A kiosk substation needs an outer skin at its four corners. Each piece covers the end of a long wall and the strip of end wall beside a doorway. Datum: the outer corner, at the top of the base frame.

- Long side: to a seam 1005 mm from the corner. There it meets a wall panel at two corners and edges a second doorway at the other two.
- End side: to a doorway 195 mm from the corner.
- Height: 1967 mm, from the base frame to the roof.
- The frame's posts stand 30 mm inside both outer faces, one behind each of these two edges.
- Door hinges are welded to the face beside a doorway, 357 and 1617 mm up. In wind a leaf's stay, 1925 mm up, pushes with up to 0.7 kN, which puts about 0.9 kN on the upper hinge (0.7 x 1567 / 1260 mm).
- Outdoors, in rain and sun.
- Two corners are mirror images of the other two.
- Quantity: 600 a year.

One folded sheet turns the corner, so the most exposed edge of the building has no seam to weld and keep tight. It is 1.9 mm DC01, laser-cut, folded, welded to the frame and painted.

Both upright edges end in 30 mm flanges. That is the distance to the posts, so each flange meets a post and can be welded to it. It also backs the face where hinges hang, and passes the upper one's 0.9 kN to the post. The long wall has 30 mm flanges at top and bottom too, because a flat sheet a metre wide would drum and buckle. The 195 mm strip beside the doorway is stiffened by the folds on both its sides and needs none.

Where the flanges meet the corner fold, 3.8 mm notches let the sheet bend freely, and there are two more at the seam fold. Left open, each would be a hole through the skin that lets rain in, and at the seam it would run on between the ends of the flanges, 30 mm back to the post. So all four are welded shut over a copper bar after folding, before the panel goes onto the frame, and at the seam the weld follows the flanges to their edges. The welds are ground flush, because the base frame and the roof bear on the panel's ends.

The panel is the same at top and bottom and has no other holes. Turned upside down it becomes its own mirror image, so one part fits all four corners.

The model, in CadQuery:

```python
"""Corner panel. One sheet gives the end third of a long wall, the corner and the door jamb. The corner is the z axis, and z = 0 is half the panel's height, 984 mm above the base frame."""

import cadquery as cq

INCH = 25.4
SHEET = 1.9
LENGTH, WIDTH = 3200, 2000
BASE_H = 3.25 * INCH
WALL_TOP = 2050
WALL_H = WALL_TOP - BASE_H
SEAM_X = 595
OPENING = 805  # half the doorway at each end
FLANGE = 30

# The inside radius of each fold is one thickness.
wall, jamb, z, relief = LENGTH / 2 - SEAM_X, WIDTH / 2 - OPENING, WALL_H / 2, 2 * SHEET

# Wall, with the seam flange and the start of the corner
wall_sheet = (
    cq.Workplane("XY", origin=(0, 0, relief - z))
    .polyline([
        (-wall, FLANGE), (-wall, 0), (0, 0), (0, 2 * relief),
        (-SHEET, 2 * relief), (-SHEET, SHEET), (SHEET - wall, SHEET), (SHEET - wall, FLANGE),
    ])
    .close()
    .extrude(2 * (z - relief))
    .edges("|Z").filter(lambda e: SHEET / 2 < e.Center().y < 2 * SHEET).fillet(SHEET)
    .edges("|Z").filter(lambda e: e.Center().y < SHEET / 2).fillet(2 * SHEET)
)

# Door jamb and its flange, over the full height
jamb_sheet = (
    cq.Workplane("XY", origin=(0, 0, -z))
    .polyline([
        (0, 2 * relief), (0, jamb), (-FLANGE, jamb),
        (-FLANGE, jamb - SHEET), (-SHEET, jamb - SHEET), (-SHEET, 2 * relief),
    ])
    .close()
    .extrude(2 * z)
    .edges(cq.selectors.NearestToPointSelector((-SHEET, jamb - SHEET, 0))).fillet(SHEET)
    .edges(cq.selectors.NearestToPointSelector((0, jamb, 0))).fillet(2 * SHEET)
)

# Top and bottom flanges, clear of the upright folds; the notches between them are welded shut after folding
flanges = (
    cq.Workplane("YZ", origin=(relief - wall, 0, 0))
    .polyline([
        (FLANGE, z), (0, z), (0, -z), (FLANGE, -z),
        (FLANGE, SHEET - z), (SHEET, SHEET - z), (SHEET, z - SHEET), (FLANGE, z - SHEET),
    ])
    .close()
    .extrude(wall - 2 * relief)
    .edges("|X").filter(lambda e: SHEET / 2 < e.Center().y < 2 * SHEET).fillet(SHEET)
    .edges("|X").filter(lambda e: e.Center().y < SHEET / 2).fillet(2 * SHEET)
)

result = wall_sheet.union(jamb_sheet).union(flanges)
```
